One of two side plates of a drone's parcel winch, on the motor's side.

Datum: the spool's axis at the plate's inner face; y forward, z up, in mm.

- Spool bearing 8 × 16 × 5 at (0, 0), fitted from inside. Outside, a 20 mm coupling begins 7 from the inner face.
- Screw shaft at (50, 0) in a flanged bush, 10 outside, flange 14 × 2 on the inner side. A 5 mm guide rod ends at (50, −13).
- Three M4 motor posts outside, on a radius of 26, the first at (26, 0). The spool runs close to the inner face.
- Guard, 2.9 mm screws: (2.5, 43) and (37, −23).
- Dock, M4: (108, −44) and (143, −28); it pulls down on this plate with 84 N at worst.
- Shelf above at z = 57, with screw holes at y = 2, 84 and 116. Under it a 25 mm square tube crosses at y = 100.
- Motor brake torque 4.5 N m. −20 to 40 °C. 100 a year.

The plate is mostly a map of seats, and the loads are small: 4.5 N m over three posts at 26 mm is 58 N each. Acetal sheet is light, machines cleanly and grips pressed-in bearings. The coupling leaves 7 mm, and 6 mm is enough for the 5 mm bearing with a 1 mm shoulder behind it.

Every stepped seat opens to the inner face: bearing, bush flange, rod end and the countersinks for the post screws, whose heads must clear the spool. One milling set-up therefore cuts them all true to each other. Bearing and bush seats are 0.06 mm undersize for the press fit.

Three 2.3 mm pilot holes in the top edge take thread-forming screws from the shelf, with 1.85 mm of acetal on each side. The notch for the square tube is 25.2 mm wide, with round reliefs at its corners, since a cutter leaves none sharp. Two windows take out unneeded weight.

The part in CadQuery (millimetres):

```python
"""Motor cheek, drawn at its place in the craft: the spool's axis is at y = -100, z = 512, and x = 0 is the inner face, with x pointing outward."""

import cadquery as cq

M3_CLEAR = 3.4
M4_CLEAR = 4.5
PILOT, PILOT_DEEP = 2.3, 10  # for 2.9 thread-forming screws
PRESS = 0.06  # interference of bearings and bushes in acetal
FRAME_T = 1
SHELF_Z = 570
BEAM = 25
BEAM_Z = SHELF_Z - FRAME_T - BEAM / 2
SPOOL_Y = -100
WINCH_Z = 512
SCREW_Y = -50
ROD_DROP = 13
GUARD_SCREWS = [(-97.5, 555), (-63, 489)]
CHEEK_T = 6
CHEEK_SCREW_Y = (-98, -16, 16)
SPOOL_BEARING, BUSH, BUSH_FLANGE = (8, 16, 5), (6, 10, 6), (14, 2)  # 688; flanged sintered bush
ROD_SEAT = (5.1, 5.2)
MOTOR_POST_R = 26
DOCK_BASE = 461
DOCK_BLOCK = (2, 50)
DOCK_BOLTS = [(8, 468), (43, 484)]


def drill(points, diameter, depth=CHEEK_T):
    """Round cutters at (y, z) points, running outward from the inner face."""
    return cq.Workplane("YZ").pushPoints(points).circle(diameter / 2).extrude(depth)


CHEEK_TOP = SHELF_Z - FRAME_T

notch, seat = BEAM / 2 + 0.1, BEAM_Z - BEAM / 2
# a third number rounds that corner
edge = [(-120, 483, 5), (-120, 540, 5), (-105, 552, 5), (-105, CHEEK_TOP), (-notch, CHEEK_TOP), (-notch, seat), (notch, seat),
        (notch, CHEEK_TOP), (29, CHEEK_TOP), (DOCK_BLOCK[1], 500, 10), (DOCK_BLOCK[1], DOCK_BASE, 5), (0, DOCK_BASE, 5), (-56, 483, 10)]
windows = [[(-90, 524), (-90, 562), (-30, 562), (-30, 540), (-44, 524)], [(-39, 485), (-39, 516), (-22, 534), (31, 534), (43, 494), (0, 494), (0, 469)]]

cheek = cq.Workplane("YZ").polyline([p[:2] for p in edge]).close().extrude(CHEEK_T)
for y, z, *radius in edge:
    if radius:
        corner = cq.selectors.NearestToPointSelector((CHEEK_T / 2, y, z))
        cheek = cheek.edges(corner).fillet(radius[0])
for window in windows:
    cheek = cheek.cut(cq.Workplane("YZ").polyline(window).close().extrude(CHEEK_T).edges("|X").fillet(4))

spool, screw = (SPOOL_Y, WINCH_Z), (SCREW_Y, WINCH_Z)
cheek = (
    cheek
    .cut(drill([(1.6 - notch, seat + 1.6), (notch - 1.6, seat + 1.6)], 5))  # reliefs for the beam's corners
    .cut(drill([spool], SPOOL_BEARING[1] - PRESS, SPOOL_BEARING[2]))
    .cut(drill([spool], SPOOL_BEARING[1] - 2))
    .cut(drill([screw], BUSH[1] - PRESS))
    .cut(drill([screw], BUSH_FLANGE[0] + 0.5, BUSH_FLANGE[1]))
    .cut(drill([(SCREW_Y, WINCH_Z - ROD_DROP)], *ROD_SEAT))
    .cut(drill(DOCK_BOLTS, M4_CLEAR))
)

pilots = (
    cq.Workplane("XY", origin=(0, 0, CHEEK_TOP))
    .pushPoints([(CHEEK_T / 2, y) for y in CHEEK_SCREW_Y])
    .circle(PILOT / 2)
    .extrude(-PILOT_DEEP)
)
cheek = cheek.cut(pilots)

motor_face = cq.Plane(origin=(0, SPOOL_Y, WINCH_Z), xDir=(0, 1, 0), normal=(-1, 0, 0))
cheek = (
    cheek.copyWorkplane(cq.Workplane(motor_face))
    .polarArray(MOTOR_POST_R, 0, 360, 3)
    .cskHole(M4_CLEAR, 9, 90)
)
cheek = cheek.cut(drill(GUARD_SCREWS, M3_CLEAR))

result = cheek
```
